- Tilting lamp head of a pocket torch; a gloved finger raises it.
- Datum: hinge axis; x forward, z up with the head folded, mm.
- Hinge: a 2.5 pin between ears 13.5 apart. The ears' fronts slope down from (2.7, 2.2) to (5.9, −1.7).
- Detent: a 2.5 ball presses from below with 5 to 7 N. The head must hold at steps through 170 degrees.
- Below: the torch's top at z −4.6, and a holder's lips up to z −1.8, from x 6 to 15.8.
- Two LEDs facing forward at y ±3.3, z −0.55: 5 across, 8.6 long, their 5.8 flanges starting at x 23.7. Behind them a board, 20.8 x 4.8 x 0.8.
- Two 0.6 wires come up the −y ear, behind the pin.
- A separate plate, 1.2 thick, closes the underside last.
- Falls of 1 m, splashes; 50,000 a year.

Lamps and board go in from below, so the shell is an injection moulded PC-ABS hood, open underneath, with a 1.5 mm roof. Ribs and ledges inside give the closing plate something to be welded to.

The knuckle has a radius of 3.5 mm and is 13 mm wide, which leaves 0.25 mm to each ear. Seven flutes, 0.3 mm deep and about 28 degrees apart, let the ball hold the head at each step. A pocket in the −y end, 4.4 mm across, leads the wires round the pin and into the head, so that they are never outside.

The underside is stepped: z −1.4 clears the holder's lips by 0.4 mm, and ahead of them the head comes down to rest on the torch. The rear slopes to match the ears.

The LEDs stand in a recess 3.5 mm deep, which keeps their tips just behind the face. Above it the roof overhangs by 2.2 mm as a brim for the finger, and a groove in each side takes a nail.

The part in FreeCAD (millimetres):

```python
"""Head shell."""

import FreeCAD as App
import Part
from FreeCAD import Vector
from math import cos, radians, sin, sqrt, tan

WALL = 1.5
RIB = 1.0
PLAY = 0.2
FINE_R = 0.4
DRAFT = 1
RIB_DRAFT = 0.5
SHARP = 0.001  # radius of an inner corner at its root, from where the draft widens it
SLIP = 0.1
STUB = (3, 0.6)  # length and depth of a pocket for a neighbour's gate stub
WIDE = 40  # more than any piece is wide
BODY_H = 8.6
HINGE_Z = 13.2
KNUCKLE_R = 3.5
KNUCKLE_W = 13
EAR_SLOPE = 51
HINGE_D = 2.5
WAY_D, WAY_W, WAY_L = 4.4, 1.4, 3  # the wires pass round it: their room, its width in the near ear and its depth in the knuckle
WIRE_D = 0.6
HEAD = [(3.25, 12.9, 0), (32.4, 12.5, 2.5)]
HOOD = [HEAD[0], (34.6, 12.5, 0.8)]
HOOD_DRAFT, BRIM_RISE = 5, 10
HOOD_Z, FLOOR_Z, STEP_X, STEP_Z = KNUCKLE_R - WALL, BODY_H - HINGE_Z, 19, -1.4
BRIM = [(HEAD[1][0], HOOD_Z), (WIDE, HOOD_Z), (WIDE, HOOD_Z + (WIDE - HEAD[1][0]) * tan(radians(BRIM_RISE)))]  # the underside of the hood's overhang
SWING, CLICKS, FLUTE, FLUTE_R, FLUTE_L = 170, 6, 0.3, 1.3, 11.6  # the flutes go on round the knuckle's back
GROOVE_X, GROOVE_W, GROOVE_Y, GROOVE_Z = 26.4, 1.5, 11.7, -0.1
SLOT_W, SLOT_H, SLOT_DEPTH = 13.8, 5.5, 3.5
PLATE_T, PLATE_GATE, NECK_L, CHEEK_Y = 1.2, 9.5, 7.3, 5  # the closing plate and the head's inner walls
ROOM = [(2.4, CHEEK_Y, 0), (NECK_L, CHEEK_Y, 0), (NECK_L, 11.2, 0), (30.7, 10.6, 0.8), (30.7, 8.2, 0), (27.7, 8.2, 0)]
RIBS, LEDGES, GRIP_X = (NECK_L, 16.5, CHEEK_Y + RIB / 2), (25.2, 29.6, 10.2), 10  # from x, to x, y: the plate is welded to them
LED_D = 5
LED_L = 8.6
LED_FLANGE = 5.8
LED_RIM = 1
LED_X, LED_PITCH, LED_Z = 23.7, 6.6, (FLOOR_Z + KNUCKLE_R) / 2
LED_RUN = LED_X + LED_L + PLAY - ROOM[-1][0]  # the lamps go in from below, and so far forward into their holes
PLATE_SEATS = [(RIBS, STEP_Z + PLATE_T, RIB), (LEDGES, FLOOR_Z + PLATE_T, RIB + PLAY)]


def plan(rows, z, inset):
    """A symmetric outline from its rows, at height z and moved inwards by the inset."""
    points = [Vector(x, -y, z) for x, y, _ in rows] + [Vector(x, y, z) for x, y, _ in rows[::-1]]
    radii = [radius for _, _, radius in rows]
    radii += radii[::-1]
    corners = []
    for i, point in enumerate(points):
        before = (point - points[i - 1]).normalize()
        after = (points[(i + 1) % len(points)] - point).normalize()
        half = before.getAngle(after) / 2
        bisector = (after - before).normalize()
        if before.cross(after).z > 0:
            radius = radii[i] - inset if radii[i] else 0
            tip = point + bisector * (inset / cos(half))
        else:  # an inner corner grows round as the outline narrows
            radius = SHARP + inset
            tip = point - bisector * (inset / cos(half))
        start = tip - before * (radius * tan(half))
        middle = tip + bisector * (radius / cos(half) - radius)
        end = tip + after * (radius * tan(half))
        corners.append((start, middle, end, radius))
    edges = []
    for i, (start, middle, end, radius) in enumerate(corners):
        edges.append(Part.LineSegment(corners[i - 1][2], start).toShape())
        if radius:
            edges.append(Part.Arc(start, middle, end).toShape())
    return Part.Wire(edges)


def drafted(rows, root, tip, draft=DRAFT):
    """The outline extruded from height root to height tip, narrowing on its way."""
    inset = abs(tip - root) * tan(radians(draft))
    return Part.makeLoft([plan(rows, root, 0), plan(rows, tip, inset)], True, True)


def pad(x, y, length, width, root, tip, draft=RIB_DRAFT):
    """A drafted rib or pocket about (x, y)."""
    height = abs(tip - root)
    inset = height * tan(radians(draft))
    a, b = length / 2, width / 2
    wedge = Part.makeWedge(-a, 0, -b, inset - b, inset - a, a, height, b, b - inset, a - inset)
    wedge = wedge.rotated(Vector(0, 0, 0), Vector(1, 0, 0), 90 if tip > root else -90)
    return wedge.translated(Vector(x, y, root))


def cross_pin(x, z, diameter, start, end):
    """A cylinder along y."""
    return Part.makeCylinder(diameter / 2, end - start, Vector(x, start, z), Vector(0, 1, 0))


def cross_bar(points, reach):
    """A bar along y, as far as reach on both sides, from the (x, z) points of its section."""
    section = [Vector(x, -reach, z) for x, z in points]
    return Part.Face(Part.makePolygon(section + section[:1])).extrude(Vector(0, 2 * reach, 0))


def knuckle():
    """The fluted barrel and its neck."""
    y = -KNUCKLE_W
    top = Vector(0, y, KNUCKLE_R)
    step = Vector(sqrt(KNUCKLE_R**2 - STEP_Z**2), y, STEP_Z)
    neck = [step, Vector(NECK_L, y, STEP_Z), Vector(NECK_L, y, KNUCKLE_R), top]
    edges = [Part.Arc(top, Vector(-KNUCKLE_R, y, 0), step).toShape()]
    edges += [Part.LineSegment(a, b).toShape() for a, b in zip(neck, neck[1:])]
    barrel = Part.Face(Part.Wire(edges)).extrude(Vector(0, 2 * KNUCKLE_W, 0))
    barrel = barrel.common(pad(0, 0, WIDE, KNUCKLE_W, KNUCKLE_R, FLOOR_Z))
    rims = [
        e
        for e in barrel.Edges
        if abs(e.CenterOfMass.y) > 1 and (not isinstance(e.Curve, Part.Line) or e.CenterOfMass.z > HOOD_Z)
    ]
    barrel = barrel.makeFillet(FINE_R, rims)
    reach = KNUCKLE_R - FLUTE + FLUTE_R
    for click in range(CLICKS + 1):
        angle = radians(270 - SWING + click * SWING / CLICKS)
        barrel = barrel.cut(cross_pin(reach * cos(angle), reach * sin(angle), 2 * FLUTE_R, -FLUTE_L / 2, FLUTE_L / 2))
    return barrel


def wire_pocket():
    """The wires' room round the pin in the knuckle's near end, with a door into the head."""
    door = Part.makeBox(ROOM[0][0] + WIRE_D, WAY_L, WAY_W, Vector(0, -KNUCKLE_W / 2, 0))
    return cross_pin(0, 0, WAY_D, -KNUCKLE_W / 2, WAY_L - KNUCKLE_W / 2).fuse(door)


def lamp_seats(run):
    """The room that the LEDs take, and their flanges on their run into place."""
    seats = []
    for side in (-1, 1):
        base = Vector(LED_X - run, side * LED_PITCH / 2, LED_Z)
        seats.append(Part.makeCylinder((LED_FLANGE + PLAY) / 2, run + LED_RIM + PLAY, base, Vector(1, 0, 0)))
        seats.append(Part.makeCylinder((LED_D + PLAY) / 2, run + LED_L - LED_D / 2, base, Vector(1, 0, 0)))
    return seats[0].multiFuse(seats[1:])


def lamp_slot():
    """The round-ended recess in the head's face."""
    front = HOOD[1][0]
    depth = front - HEAD[1][0] + SLOT_DEPTH
    back = front - depth
    wide = SLOT_H / 2
    narrow = wide - depth * tan(radians(RIB_DRAFT))
    centre = (SLOT_W - SLOT_H) / 2
    middle = cross_bar(
        [(front, LED_Z - wide), (front, LED_Z + wide), (back, LED_Z + narrow), (back, LED_Z - narrow)], centre
    )
    ends = []
    for side in (-1, 1):
        y = side * centre
        section = [
            Vector(front, y, LED_Z),
            Vector(front, y, LED_Z + wide),
            Vector(back, y, LED_Z + narrow),
            Vector(back, y, LED_Z),
        ]
        half = Part.Face(Part.makePolygon(section + section[:1]))
        ends.append(half.revolve(section[0], Vector(-side, 0, 0), 180))
    return middle.multiFuse(ends).removeSplitter()


heel = HEAD[0][0] + (HOOD_Z - STEP_Z) / tan(radians(EAR_SLOPE))
hood = drafted(HOOD, HOOD_Z, KNUCKLE_R, HOOD_DRAFT)
hood = hood.makeFillet(FINE_R, [e for e in hood.Edges if e.CenterOfMass.z > KNUCKLE_R - 0.01])
hood = hood.cut(cross_bar(BRIM, WIDE))

# The case under the hood: stepped over the dock, sloped against the ears and cored behind that slope
below = [
    (0, HOOD_Z),
    (HEAD[0][0], HOOD_Z),
    (heel, STEP_Z),
    (STEP_X, STEP_Z),
    (STEP_X + PLAY, FLOOR_Z),
    (WIDE, FLOOR_Z),
    (WIDE, -WIDE),
    (0, -WIDE),
]
head = drafted(HEAD, HOOD_Z, FLOOR_Z).cut(cross_bar(below, WIDE))
floor_edges = [e for e in head.Edges if e.CenterOfMass.z < FLOOR_Z + 0.01 and e.CenterOfMass.x > STEP_X + 1]
head = (
    head.makeFillet(FINE_R, floor_edges)
    .cut(pad(0, 0, 2 * (NECK_L - PLATE_T), 2 * ROOM[2][1], STEP_Z, HOOD_Z))
    .fuse(hood)
    .fuse(knuckle())
    .removeSplitter()
)
for side in (-1, 1):  # nail grooves
    head = head.cut(pad(GROOVE_X, side * (GROOVE_Y + 1), GROOVE_W, 2, FLOOR_Z, GROOVE_Z))
head = head.cut(lamp_slot())

# Inside: the room, the ribs and ledges for the plate, and a bar that pinches the wires against it
head = (
    head.cut(drafted(ROOM, FLOOR_Z, HOOD_Z, RIB_DRAFT))
    .cut(cross_pin(0, 0, HINGE_D + PLAY, -WIDE, WIDE))
    .cut(wire_pocket())
    .cut(lamp_seats(LED_RUN))
    .cut(pad(PLATE_GATE, ROOM[2][1], STUB[0], 2 * STUB[1], STEP_Z, STEP_Z + PLATE_T + PLAY))
)
for (start, end, y), z, width in PLATE_SEATS:
    for side in (-1, 1):
        head = head.fuse(pad((start + end) / 2, side * y, end - start + 2 * PLAY, width, HOOD_Z, z))
head = head.fuse(pad(GRIP_X, 0, RIB, 2 * RIBS[2], HOOD_Z, STEP_Z + PLATE_T + WIRE_D - SLIP))

result = head.removeSplitter()
Part.show(result)
```
